- A steel deck has a side shelf that carries a 23.5 kg control cabinet. This part stiffens the shelf's outer edge.
- Two arms of 38.1 mm square tube reach out from the deck, 350 mm apart between centres. Their ends lie in one plane, which is the datum.
- The shelf plate, 2.3 mm thick and 450 mm long, lies on the arms. It runs 19.4 mm past the datum and 31 mm past each arm's side.
- The cabinet's outer wall stands on the plate 5 mm inside the datum.
- Load: half the cabinet's weight, tripled for bumps, so 350 N at mid-span.
- The part is welded to arms and plate, and stands in rain.
- One for each machine, 60 a year.

With 350 N in the middle of a 350 mm span, the bending moment is 31 N·m. A 25.4 mm square tube with a 1.9 mm wall has a section modulus of about 1,190 mm³ with its rounded corners, so it sees some 26 MPa. That is light work for S235, and a tube as deep as the arms isn't needed.

The width also suits the weld. The plate covers 19.4 mm of the tube's top, and the remaining 6 mm form a ledge for a fillet weld along the plate's edge.

The rail is sawn 430 mm long. It passes both arms by 21 mm, so each arm's end can be welded along both its sides, and it stops 10 mm short of the plate's ends. It has no holes. Both ends stay open, so water runs out, and it is painted with the deck.

CAD program (CadQuery, mm):

```python
"""Shelf rail.

The origin is the middle of the tube's section at one end, and z runs along the tube. The arms' ends, the datum, touch its side at x = 12.7; the plate lies on its side at y = 12.7.
"""

import cadquery as cq

TUBE_WALL = 1.9
SHELF_RAIL, SHELF_FRONT, SHELF_REAR = 25.4, -20, -450

size = SHELF_RAIL
wall = TUBE_WALL
length = SHELF_FRONT - SHELF_REAR

bore = (
    cq.Workplane("XY")
    .rect(size - 2 * wall, size - 2 * wall)
    .extrude(length)
    .edges("|Z")
    .fillet(wall)
)

tube = (
    cq.Workplane("XY")
    .rect(size, size)
    .extrude(length)
    .edges("|Z")
    .fillet(2 * wall)
    .cut(bore)
)

result = tube
```
